Job: drive a ball screw from a toothed belt, 1 : 1, up to 3,000 rpm in both directions.

Requirements, measured along the shaft from its Ø12 shoulder toward the free end:
- Shaft seat Ø10, 32 mm long, with a 3 × 25 mm key from 3.5 to 28.5 mm. The keyseat is 1.8 mm deep and the key 3 mm high.
- Belt: HTD 5M, 15 mm wide, its middle at 10.5 mm. The other pulley has 24 teeth and flanges that guide the belt.
- The belt is already in place when this piece is fitted, and the piece has to slide into it from the free end.
- Peak torque 3.8 N m. It must not creep along the shaft.
- Closed, dry housing. 500 a year.

For 1 : 1 it needs 24 teeth. Toothed bar in 6061 is sold with that profile, so I saw it, turn the hub, bore it and broach the keyway; no tooth cutting is needed.

It has no flanges, because a flange would stop it sliding into the belt. The other pulley keeps the belt in line. The teeth are 21 mm long, so a centred 15 mm belt has 3 mm to wander each way.

Behind the teeth a Ø28 hub runs on to 32 mm, the full length of the seat. It holds two M4 set screws at 90°, one on the key and one on the shaft, which stop the creep.

At 3.8 N m the key presses with 3.8 / 0.005 = 760 N. It stands 1.2 mm into the hub over 19.5 mm of straight length clear of the set screw's hole, so the pressure is 32 MPa, which is low for this alloy.

CAD program (CadQuery, mm):

```python
"""Screw pulley."""

import math
import cadquery as cq

BREAK, LEAD_IN = 0.3, 0.5  # chamfers on edges and at seats
TEETH = 24
BELT_PITCH = 5
PITCH_D = TEETH * BELT_PITCH / math.pi
PULLEY_D = PITCH_D - 1.14
GROOVE_R, GROOVE_DEPTH, TIP_R = 1.65, 2.2, 0.45
RIM_L = 21
PULLEY_L = 32
HUB_D = 28
SET_SCREW_AT = (RIM_L + PULLEY_L) / 2
SCREW_SEAT, SCREW_KEY = 10, (3, 25, 1.8)
KEYWAY_TO = 6.4  # DIN 6885 hub depth, from the axis


def toothed_bar():
    """HTD 5M toothed bar, with a groove on +X."""
    grooves = (
        cq.Workplane("XY")
        .polarArray(PULLEY_D / 2 - GROOVE_DEPTH + GROOVE_R, 0, 360, TEETH)
        .circle(GROOVE_R)
        .extrude(RIM_L)
    )
    bar = cq.Workplane("XY").circle(PULLEY_D / 2).extrude(RIM_L).cut(grooves)
    return (
        bar.edges("|Z")
        .filter(lambda e: math.hypot(e.Center().x, e.Center().y) > PULLEY_D / 2 - 0.01)
        .fillet(TIP_R)
    )


hub = cq.Workplane("XY").circle(HUB_D / 2).extrude(PULLEY_L).faces(">Z").edges().chamfer(LEAD_IN)

bore_r = SCREW_SEAT / 2
bore = (
    cq.Workplane("XZ")
    .polyline([
        (0, 0),
        (bore_r + BREAK, 0),
        (bore_r, BREAK),
        (bore_r, PULLEY_L - LEAD_IN),
        (bore_r + LEAD_IN, PULLEY_L),
        (0, PULLEY_L),
    ])
    .close()
    .revolve(360, (0, 0, 0), (0, 1, 0))
)
keyway = cq.Workplane("XY").box(KEYWAY_TO, SCREW_KEY[0], PULLEY_L, centered=(False, True, False))

wheel = toothed_bar().union(hub).cut(bore).cut(keyway)
for plane in ("YZ", "ZX"):  # one set screw on the key, one on the shaft
    core = cq.Workplane(plane, origin=(0, 0, SET_SCREW_AT)).circle(4 / 2).extrude(HUB_D)
    wheel = wheel.cut(core)

result = wheel
```
